Two equal gears, 90 mm across and 86 mm apart, turn in a greased pocket on the side of a robot's wrist. The pocket is open outward and needs a lid. Its rim is flat and follows both gears at a radius of 46 inside and 54 outside. With the first gear's centre as zero, ten M4 threads stand 50 mm from the centres: at 90, 150, 210 and 270° round the first, at 270, 330, 30 and 90° round the second, and one at 43 along on each side. A rubber gasket, 1.2 mm thick when pressed, lies between. Turning screw heads end 0.7 mm below the rim. Expect knocks, coolant and dust. Mass here loads the joints that carry the wrist. 800 wrists are built a year.

Nothing stands out of the pocket, so a flat plate closes it. The screw heads stay 0.7 + 1.2 = 1.9 mm below its underside.

At the end of the arm mass counts. 5052 aluminium, 4 mm thick, weighs about 0.21 kg; steel of the same thickness would weigh 0.6. The plate also has to press a gasket between screws up to 50 mm apart and take knocks, which is why it is not thinner. It is laser-cut, drilled and painted.

The outline is a stretched round of 56 mm radius about both gear centres. It covers the rim and stands 2 mm over it, so a small shift of the holes never bares the rim. The ten holes are 4.5 mm and plain. The screw heads lie on top, because sinking them would leave little metal under them in a 4 mm plate.

The part in CadQuery (millimetres):

```python
"""Gear cover."""

import math
import cadquery as cq


def polar(radius, angle, at=(0, 0)):
    return (at[0] + radius * math.cos(math.radians(angle)), at[1] + radius * math.sin(math.radians(angle)))


def ring(circle, count, start=0, at=(0, 0)):
    """Places evenly spaced on a bolt circle."""
    return [polar(circle / 2, start + 360 * k / count, at) for k in range(count)]


CLEAR = 4.5  # clearance hole

CROSS_MODULE = 2
CROSS_TEETH = 43
LAY = CROSS_MODULE * CROSS_TEETH  # from the first gear's centre to the second's
GEARBOX_R = 54
GEARBOX_SCREWS = [polar(50, angle) for angle in (90, 150, 210, 270)] + [polar(50, angle, (LAY, 0)) for angle in (270, 330, 30, 90)] + ring(100, 2, 90, (LAY / 2, 0))  # close enough to press the gasket all round
GEAR_COVER_THICK = 4
GEAR_COVER_EDGE = GEARBOX_R + 2

result = (
    cq.Workplane("XY")
    .center(LAY / 2, 0)
    .slot2D(LAY + 2 * GEAR_COVER_EDGE, 2 * GEAR_COVER_EDGE)
    .extrude(GEAR_COVER_THICK)
    .faces(">Z")
    .workplane(origin=(0, 0, 0))
    .pushPoints(GEARBOX_SCREWS)
    .hole(CLEAR)
)
```
